The owner grabs this floating hand-wheel to haul a pool cleaner out by its cord. z = 0 is the wheel's underside.

The 3.5 mm cord comes in from above on the axis and ends in a knot about 9 mm across. The wheel must hold that knot against 140 N, the weight of the flooded machine. Above the knot it houses a foam core, 36.8 mm in diameter and 15.5 high.

A moulded spool then closes the housing and must stay in without screws. Its plug goes 7 mm deep: a neck of 36.7 mm for the first 2.55 mm, then a barb of 37.9 mm. The cord's pull must not reach it.

Fingers should fit through the wheel, and the whole should be no more than 130 mm across. Sun, chlorine, 20,000 a year.

Polypropylene floats by itself and is springy enough for a snap fit, so one moulding can be grip, housing and catch. It must be a UV-stabilised grade, for plain polypropylene turns brittle in the sun.

The knot sits in a 9 mm well under a 3 mm roof with a 4 mm hole. 140 N over the ring between them, 51 mm², is 2.7 MPa. Six ribs tie the well to the drum, so the spool carries nothing.

The drum's height adds up: 11 mm of well, 15.5 of foam, 7 of plug and 0.5 to spare make 34 mm. Its bore is 38 mm, with a 0.6 mm bead near the top. The bead leaves 36.8 mm, so the core passes and the barb catches. Six slits let the rim spring open for the spool and, in the mould, for the bead to strip off its core.

The grip is a 116 mm ring of channel section with 2 mm walls, on three spokes. Between drum flange and ring there are 22 mm for fingers.

The spokes are 6 mm thick. Shared evenly, 140 N puts 47 N on each; 18 mm in from the middle of the ring's section, where a spoke is 14 mm wide, that bends it at 10 MPa, and half the load on one spoke makes 15 MPa. Polypropylene yields at 30 to 35. Spokes of 3.2 mm would bend at 35 and 53 MPa.

Being thicker than the 2 mm walls, the spokes set last and would draw voids if they were fed through those walls. So the mould is gated into the underside of each spoke, where a slight sink does no harm. The longer cooling is bearable at 20,000 a year.

The part in build123d (millimetres):

```python
"""Float wheel."""

import math
from build123d import *

WHEEL_FLOAT_D, RING_W, FLOAT_T = 116, 10, 2.4
DRUM_D = 42
DRUM_H = 34
BARB, BARB_Z = 0.6, 2.5  # the spool snaps behind a bead in the drum
KNOT_D, KNOT_Z, KNOT_RIBS = 9, 11, 6  # the cord is knotted in a ribbed well of the wheel, so the spool carries no load
CORD_D = 3.5
SUB = Mode.SUBTRACT


def tan(degrees):
    return math.tan(math.radians(degrees))


def polar(radius, degrees):
    return radius * math.cos(math.radians(degrees)), radius * math.sin(math.radians(degrees))


def outline(points, plane=Plane.XY, radius=0):
    """A closed polygon on a plane; a third number rounds that corner."""
    with BuildSketch() as sketch:
        with BuildLine():
            Polyline([p[:2] for p in points], close=True)
        make_face()
        for p in points:
            if r := p[2] if len(p) > 2 else radius:
                fillet(sketch.vertices().sort_by_distance((*p[:2], 0))[0], r)
    face = sketch.face()
    return plane * (face if face.normal_at().Z > 0 else -face)


def both_sides(points):
    """Half an outline, completed by its mirror image."""
    return [*points, *[(-p[0], *p[1:]) for p in points[::-1] if p[0]]]


def post(spots, root, tip, d, draft=0.75, mode=Mode.ADD, plane=Plane.XY):
    """Round bosses or cored holes from root to tip; d at the tip, wider towards the root."""
    way, length = math.copysign(1, tip - root), abs(tip - root)
    places = [Plane(plane.from_local_coords((u, v, root)), x_dir=plane.x_dir, z_dir=plane.z_dir * way) for u, v in spots]
    add([Solid.make_cone(d / 2 + length * tan(draft), d / 2, length, at) if draft else Solid.make_cylinder(d / 2, length, at)
         for at in places], mode=mode)


def hole(spots, start, end, d, plane=Plane.XY):
    post(spots, start, end, d, 0, SUB, plane)


def slab(points, plane, root, tip, draft=0, mode=Mode.ADD, radius=0):
    """An outline drawn out along its plane's normal from root to tip."""
    draw(outline(points, radius=radius), root, tip, draft, mode, plane)


def draw(face, root, tip, draft=0, mode=Mode.ADD, plane=Plane.XY):
    """A face laid on a plane and drawn out from root to tip, narrowing by its draft."""
    way = math.copysign(1, tip - root)
    back = face if face.normal_at().Z * way < 0 else -face
    extrude(plane.offset(root) * back, abs(tip - root), dir=plane.z_dir * way, taper=draft, mode=mode)


def turned(points, mode=Mode.ADD):
    """A profile of (radius, height) revolved about z."""
    revolve(outline(points, Plane.XZ), Axis.Z, mode=mode)


r, w, bore = (WHEEL_FLOAT_D - RING_W) / 2, RING_W / 2, DRUM_D / 2 - 2
with BuildPart() as wheel:
    turned([(r - w, 0), (r - w + 0.2, 9, 4.5), (r + w - 0.2, 9, 4.5), (r + w, 0), (r + w - 2, 0), (r + w - 2.15, 7, 2.5),
            (r - w + 2.15, 7, 2.5), (r - w + 2, 0)])
    turned([(0, 0), (DRUM_D / 2 + 5, 0), (DRUM_D / 2 + 5, FLOAT_T), (DRUM_D / 2 + 0.4, FLOAT_T), (DRUM_D / 2, DRUM_H), (bore, DRUM_H),
            (bore - BARB, DRUM_H - 1.5), (bore - BARB, DRUM_H - BARB_Z), (bore, DRUM_H - BARB_Z - BARB), (bore - 0.3, FLOAT_T),
            (0, FLOAT_T)])
    post([(0, 0)], FLOAT_T, KNOT_Z, KNOT_D + 4.4)  # the knot's well and its ribs
    for k in range(KNOT_RIBS):
        slab([(5, -0.9), (bore + 0.5, -0.9), (bore + 0.5, 0.9), (5, 0.9)], Plane.XY.rotated((0, 0, 360 / KNOT_RIBS * k)), FLOAT_T,
             KNOT_Z - 0.3, 0.6)
    post([(0, 0)], 0, KNOT_Z - 3, KNOT_D, 1, SUB)
    hole([(0, 0)], 0, KNOT_Z, CORD_D + 0.5)
    for k in range(3):  # spokes, thick enough to bear half the cord's pull on one; each has a gate underneath
        spoke = [(DRUM_D / 2 - 1, -15), (38, -5, 20), (r - w + 1, -7), (r - w + 1, 7), (38, 5, 20), (DRUM_D / 2 - 1, 15)]
        slab(spoke, Plane.XY.rotated((0, 0, 90 + 120 * k)), 0, 6, 2)
    for k in range(6):  # slits that let the drum spring over the spool
        slab(both_sides([(1, DRUM_H + 1), (0.8, DRUM_H - 11)]),
             Plane((0, 0, 0), x_dir=(*polar(1, 60 * k + 90), 0), z_dir=(*polar(1, 60 * k), 0)), 15, 25, mode=SUB)

result = wheel.part
```
